A customer's KF40 backing line is clamped to this flange, the outer end of a diffusion pump's foreline adapter. Distances are from its front face.
- Counterpart: a KF40 flange, 55 mm outside. A centring ring holds the two faces 3.9 mm apart, and its 41 mm lip reaches 2 mm into each flange.
- Seal: an O-ring, 42 mm bore and 5 mm cord, round the centring ring.
- Clamp: a hinged ring of 47 mm bore with 15° flanks, which pulls on the back of the rim. It reaches 6 mm behind the face.
- Adapter tube: copper, 38.1 mm outside and 35.1 mm bore, ends at 8 mm.
- Inside up to 0.5 Torr with silicone oil vapour, outside 1 bar.
- The customer opens the joint by hand, without tools.
- 400 a year.

KF40 parts set the front. The rim is 55 mm across, with a recess of 41.2 x 2.5 mm that takes the centring lip with 0.1 mm a side and does not let it bottom. Round the recess a flat land 6.9 mm wide carries the 5 mm cord. The rim is 3 mm thick at its edge, and its back slopes at 15° to match the clamp.

Behind it a 42 mm hub leaves the clamp 2.5 mm of room a side. The hub runs to 16 mm so that the tube's socket, from 8 to 16 mm, lies wholly behind the clamp, which ends at 6 mm. The socket is 38.2 mm wide, a close gap for silver brazing, and 1.9 mm of wall remains round it.

The flange is turned from 304 bar in two chuckings, as both ends have bores to cut. Stainless keeps its sealing face when the joint is often opened, and brazes to copper.

The part in build123d (millimetres):

```python
"""KF flange."""

from math import radians, tan
from build123d import *

PLAY = 0.1  # in braze sockets and between machined faces
FLANGE_SOCKET = 8
ADAPTER_TUBE = 38.1
ADAPTER_WALL = 1.5
ADAPTER_BORE = ADAPTER_TUBE - 2 * ADAPTER_WALL
KF_D = 55
KF_RIM = 3
KF_RECESS = 41.2
KF_RECESS_H = 2.5
KF_TAPER = tan(radians(15))
KF_HUB = 42
KF_L = 16


def turned(*outline):
    with BuildPart() as p:
        with BuildSketch(Plane.XZ):
            with BuildLine():
                Polyline(*outline, close=True)
            make_face()
        revolve()
    return p.part


bore, socket, hub = ADAPTER_BORE / 2, (ADAPTER_TUBE + PLAY) / 2, KF_HUB / 2

result = turned((bore, KF_RECESS_H), (KF_RECESS / 2, KF_RECESS_H), (KF_RECESS / 2, 0), (KF_D / 2, 0), (KF_D / 2, KF_RIM),
              (hub, KF_RIM + (KF_D / 2 - hub) * KF_TAPER), (hub, KF_L), (socket, KF_L),
              (socket, KF_L - FLANGE_SOCKET), (bore, KF_L - FLANGE_SOCKET))
```
